Design the pinion on a 400 W servo motor that turns a robot's base. It works in a grease-filled case; the motor below must stay dry. Levels count from the motor's flange, shaft upward.
- Shaft: 14 mm, from a shoulder at 4 to its end at 20, with a fixed key 5 mm wide and an M5 end thread.
- Mating gear: module 1, 80 teeth, 20°, centres 56 mm apart, face from 23 to 33.
- A 25x35x6 lip seal sits at 3.5 to 9.5 around the pinion.
- End washer 18 mm across and 2 thick, with an M5 cap screw. Grease must not creep down the keyway.
- Peak torque 3 N m, up to 5,625 rpm.
- The case gives a radius of 19.5 mm, and a roof at 37.
- 1,200 a year.

With 56 mm centres and an 80-tooth mate, the pinion has 32 teeth. It is turned from quenched and tempered 42CrMo4, broached and hobbed. At 3 N m the tooth force is 3 / 0.016 = 190 N, or about 50 MPa at the root over 10 mm of contact.

The teeth stand beyond the end of the shaft, on a 25 mm neck. The neck is the seal's track, so it is hardened and ground. At the corners of the keyway just under 3 mm of steel is left below the track.

The seal's lip faces the grease, so the pinion goes down against it. A chamfer of only 0.4 mm, as on the other corners, would leave the neck's lower end 24.2 mm across, and that edge can fold or cut the lip. So this end has a smooth chamfer at 30° to the axis, from 22.5 mm across to the full 25 mm. It is 2.2 mm long and ends at level 6.2, below the lip. At the end face it leaves 1.7 mm of steel outside the corners of the keyway.

Inside, the 14 mm bore ends at level 21, 1 mm past the shaft, so the washer clamps the pinion and not the shaft. A 20 mm counterbore holds washer and screw head. Above it a 22 mm seat takes a rubber-cased sealing cap. Without the cap, grease could run down the keyway to the motor, inside the lip seal. The face is 12 mm wide, 1 mm more than the gear at each end.

The model, in FreeCAD:

```python
"""S pinion. The motor's flange is at z = 131 here, and its shaft points up."""

import FreeCAD as App
import Part
from FreeCAD import Vector
from math import acos, cos, pi, radians, sin, tan

LEAD_IN = 0.4
KEY_PLAY = 0.06  # D10, the hub's keyway of DIN 6885, over the motor's fixed key; the end screw clamps the hub
MOTOR_KEY = (14, 5, 3)  # shaft, width and sunk depth; DIN 6885 A, faces +x
S_MODULE = 1
S_PINION_TEETH = 32
BACKLASH = 0.06
S_PINION_FACE = (153, 165)
S_PINION_WEB = 152
PINION_CAP, PINION_CAP_Z = (22, 4), 160  # over the end screw: it shuts the keyway off from the grease
NECK_D, NECK_Z = 25, 135
SEAL_CHAMFER = (22.5, 30)  # across at the neck's lower end, and degrees to the axis: it spreads the seal's lip as the pinion goes down


def half_section(points):
    """A face through (radius, level) points, to revolve about z."""
    return Part.Face(Part.makePolygon([Vector(r, 0, z) for r, z in points + points[:1]]))


def gear_face(teeth):
    """Involute teeth of 20 degrees, one on +x."""
    pitch, pressure = S_MODULE * teeth / 2, radians(20)
    base, root, tip = pitch * cos(pressure), pitch - 1.25 * S_MODULE, pitch + S_MODULE

    def point(r, tooth, hand):
        roll = acos(min(base / r, 1))
        half = (pi * S_MODULE / 2 - BACKLASH) / (2 * pitch) + tan(pressure) - pressure - tan(roll) + roll
        angle = 2 * pi * tooth / teeth + hand * half
        return Vector(r * cos(angle), r * sin(angle), 0)

    edges = []
    for k in range(teeth):
        edges += [Part.Arc(*(point(r, k, -1) for r in (root, pitch, tip))).toShape(),
                  Part.LineSegment(point(tip, k, -1), point(tip, k, 1)).toShape(),
                  Part.Arc(*(point(r, k, 1) for r in (tip, pitch, root))).toShape(),
                  Part.LineSegment(point(root, k, 1), point(root, (k + 1) % teeth, -1)).toShape()]
    return Part.Face(Part.Wire(edges))


teeth = S_PINION_TEETH
face = S_PINION_FACE
shaft, key_width, sunk = MOTOR_KEY
neck = NECK_D / 2
tip = S_MODULE * (teeth + 2) / 2
bore, screw, cap = shaft / 2, 10, PINION_CAP[0] / 2
seal = SEAL_CHAMFER[0] / 2
seal_top = NECK_Z + (neck - seal) / tan(radians(SEAL_CHAMFER[1]))

# The turned piece; the lead-ins of the teeth run on past the tips, where the tooth gaps are cut
gear = half_section([
    (seal, NECK_Z),
    (neck, seal_top),
    (neck, face[0]),
    (tip - LEAD_IN, face[0]),
    (tip + LEAD_IN, face[0] + 2 * LEAD_IN),
    (tip + LEAD_IN, face[1] - 2 * LEAD_IN),
    (tip - LEAD_IN, face[1]),
    (cap + LEAD_IN, face[1]),
    (cap, face[1] - LEAD_IN),
    (cap, PINION_CAP_Z),
    (screw + LEAD_IN / 2, PINION_CAP_Z),
    (screw, PINION_CAP_Z - LEAD_IN / 2),
    (screw, S_PINION_WEB),
    (bore + LEAD_IN, S_PINION_WEB),
    (bore, S_PINION_WEB - LEAD_IN),
    (bore, NECK_Z + LEAD_IN),
    (bore + LEAD_IN, NECK_Z),
])
# Start the revolution at a tooth gap within the keyway, so that no seam splits a face
gear.rotate(Vector(0, 0, 0), Vector(0, 0, 1), 180 / teeth)
gear = gear.revolve(Vector(0, 0, 0), Vector(0, 0, 1), 360)

# Keyway
keyway_top = shaft / 2 - sunk + key_width + 0.2
keyway_width = key_width + KEY_PLAY
gear = gear.cut(Part.makeBox(keyway_top, keyway_width, S_PINION_WEB - NECK_Z, Vector(0, -keyway_width / 2, NECK_Z)))

# Teeth
toothed = gear_face(teeth).extrude(Vector(0, 0, face[1] - face[0]))
toothed.translate(Vector(0, 0, face[0]))
gaps = Part.makeCylinder(S_MODULE * teeth, face[1] - face[0], Vector(0, 0, face[0])).cut(toothed)
gear = gear.cut(gaps).removeSplitter()

result = gear
Part.show(result)
```
